A vacuum lifter tilts its panel frame through a gear segment, which is also the frame's right-hand pivot lug. Design that segment; 300 a year.

Datum: the pivot axis, x forward, y up.
- It stands on the front face of a flat 12 mm steel carrier plate at x = -51. The plate offers y = +40 to -139.
- Pivot pin: 20 mm seat, with a shoulder on the outer face and a nut on the inner.
- Pinion: 20 teeth, module 2.5, 20 degree pressure angle, 170 mm from the pivot. Seen from the segment, it travels from 51 degrees above the x axis to 49 degrees below.
- Width available: 23 mm, between a thrust ring outside and a bearing hub inside.
- Tilt torque 900 N m rated, 1,250 N m peak, slow, both directions.
- Outdoors, no gear guard.

A centre distance of 170 mm with a 20-tooth pinion at module 2.5 asks for a 116-tooth pitch circle, 145 mm in radius. The peak tooth force is 1,250 / 0.145 = 8.6 kN. On a 20 mm face the root sees 8,600 / (20 x 2.5 x 0.45) = 382 MPa, so I take C45 and induction harden the teeth.

The rim carries 55 whole teeth. It runs nearly 13 degrees past the upper end of the travel, and on down to the foot, so the pinion never nears an open end.

Without a guard the mesh is an open nip, above the pinion or below it as the tilt reverses. Slow as it is, it can draw in a finger and crush it with up to 8.6 kN, and nothing in the segment's shape prevents that. It takes a fixed guard over pinion and mesh, with gaps of 4 mm at most round the segment. The guard can't ride on the segment, so I ask it of the tilt drive's designer, to be fixed beside the pinion. Its edges must stay within 27 mm of the line of centres on either side: at the upper end of the travel the last tooth stands 28 mm past that line, so the rim always fills the guard's opening. The brief has no gear guard, so the lead engineer has to add it there; until it is fitted, the lifter must not run.

The foot is a straight edge about 157 mm long, welded to the carrier plate; C45 needs preheating there. The plate is solid, without lightening holes.

The blank is laser cut and its 20 mm bore reamed first. The hobbing mandrel and the welding jig then both locate in that bore, which keeps teeth and pivot concentric.

The part in CadQuery (millimetres):

```python
"""Sector."""

import math
import cadquery as cq

PIVOT_OUT = 40
HUB_BACK = -23
CARRIER_T = 12
CARRIER_FACE = HUB_BACK + CARRIER_T
STAND = PIVOT_OUT - CARRIER_FACE
MODULE = 2.5
SECTOR_TEETH = 116
BACKLASH = 0.2
SECTOR_T = 20
SECTOR_TIP = MODULE * (SECTOR_TEETH + 2) / 2
SECTOR_GAPS = (-35, 20)  # the first and the last; the rim ends in the middle of each
SECTOR_START, SECTOR_END = [(gap + 0.5) * 360 / SECTOR_TEETH for gap in SECTOR_GAPS]
LUG_FOOT = 26
PIN_SEAT = 20


def polar(radius, degrees):
    return radius * math.cos(math.radians(degrees)), radius * math.sin(math.radians(degrees))


def tooth_gaps(teeth, first, count, thickness):
    """The gaps between involute teeth of 20 degrees; a tooth stands on +X, and gap 0 follows it."""
    pitch, step = MODULE * teeth / 2, 360 / teeth
    base, root, beyond = pitch * math.cos(math.radians(20)), pitch - 1.25 * MODULE, pitch + 1.1 * MODULE

    def half_gap(radius):
        roll = math.acos(min(base / radius, 1))
        return math.degrees((math.pi * MODULE / 2 + BACKLASH) / (2 * pitch) - math.tan(math.radians(20)) + math.radians(20) + math.tan(roll) - roll)

    radii = [root + (beyond - root) * k / 4 for k in range(5)]
    lower, upper = [[polar(r, side * half_gap(r)) for r in radii] for side in (-1, 1)]
    gap = (
        cq.Workplane("XY")
        .moveTo(*lower[0])
        .spline(lower[1:], includeCurrent=True)
        .threePointArc((beyond, 0), upper[-1])
        .spline(upper[-2::-1], includeCurrent=True)
        .threePointArc((root, 0), lower[0])
        .close()
        .extrude(thickness)
        .val()
    )
    return (
        cq.Workplane("XY")
        .polarArray(0, (first + 0.5) * step, step, count, fill=False)
        .eachpoint(lambda loc: gap.moved(loc))
    )


def sector_blank():
    notch = polar(SECTOR_TIP - 10, SECTOR_START)
    shoulder = polar(110, SECTOR_END)
    return (
        cq.Workplane("XY")
        .polyline([
            (-STAND, LUG_FOOT),
            (-STAND, notch[1]),
            notch,
            polar(2 * SECTOR_TIP, SECTOR_START),
            (2 * SECTOR_TIP, -2 * SECTOR_TIP),
            polar(3 * SECTOR_TIP, SECTOR_END),
            shoulder,
        ])
        .close()
        .extrude(SECTOR_T)
        .edges(cq.selectors.NearestToPointSelector((*notch, SECTOR_T / 2)))
        .fillet(2)
        .edges(cq.selectors.NearestToPointSelector((*shoulder, SECTOR_T / 2)))
        .fillet(40)
        .intersect(cq.Workplane("XY").circle(SECTOR_TIP).extrude(SECTOR_T))
    )


sector = (
    sector_blank()
    .cut(tooth_gaps(SECTOR_TEETH, SECTOR_GAPS[0], SECTOR_GAPS[1] - SECTOR_GAPS[0] + 1, SECTOR_T))
    .faces(">Z")
    .workplane(origin=(0, 0, 0))
    .hole(PIN_SEAT)
)

result = sector
```
